- Function: bearing for a brake cam and its handle, which must turn freely although the pivot bolt is fully tight.
- From the frame plate's front face come the handle, 3 mm thick with a 13.2 mm hole, then the cam, 13.5 mm thick with a 13.0 mm bore. Together they need 0.2 to 0.5 mm of end play.
- In front of them a cover plate turns on the nut's round shoulder. The plate is 3.0 mm thick with an 11.3 mm hole and needs about 0.2 mm of end play.
- The shoulder is 11.0 mm across and 5.5 mm long. It clamps the bearing against the frame plate with about 6 kN, from an M8 bolt.
- Cross load from the cam: up to 4 kN, turning by 40 degrees at most.
- Water and mud get in; no regular greasing.
- Yearly need: 20,000.

The bolt's clamping force has to bypass the moving pieces, so this sleeve is longer than they are: 16.8 mm against 16.5 mm, which leaves 0.3 mm of end play.

The nut's shoulder is longer than the cover plate needs. A socket 11.1 mm wide and 2.3 mm deep takes up the rest and leaves 5.5 - 2.3 - 3.0 = 0.2 mm for the plate, which runs on the sleeve's end. The socket also centres the nut.

The outside is 12.94 mm, 0.06 mm less than the cam's bore, and the 8.2 mm hole clears the bolt. The nut presses on the socket's floor with 6,000 / 42 = 143 MPa. The cam presses with 4,000 / (12.94 x 13.5) = 23 MPa.

Phosphor bronze carries both and runs against steel with little grease. All the surfaces are round, so the piece is turned from bar.

The model, in CadQuery:

```python
"""Bushing."""

import cadquery as cq

T = 3  # thickness of the handle, and of the cover plate
CAM_PLAY = 0.3
SWING_PLAY = 0.2
CAM_H = 13.5
BUSH_L = T + CAM_H + CAM_PLAY  # the bushing's end is the cover plate's seat
BOLT_HOLE = 8.2
SHOULDER_D = 11
SHOULDER_H = 5.5
LOWER_NUT_Z = BUSH_L + T + SWING_PLAY - SHOULDER_H
BORE, BUSH_PLAY, BUSH_EDGE = 13, 0.06, 0.2
SOCKET_D = SHOULDER_D + 0.1  # the nut's shoulder seats in the bushing

bushing = (
    cq.Workplane("XY")
    .circle((BORE - BUSH_PLAY) / 2)
    .extrude(BUSH_L)
    .edges("%CIRCLE")
    .chamfer(BUSH_EDGE)
    .faces(">Z")
    .workplane()
    .cboreHole(BOLT_HOLE, SOCKET_D, BUSH_L - LOWER_NUT_Z)
)

result = bushing
```
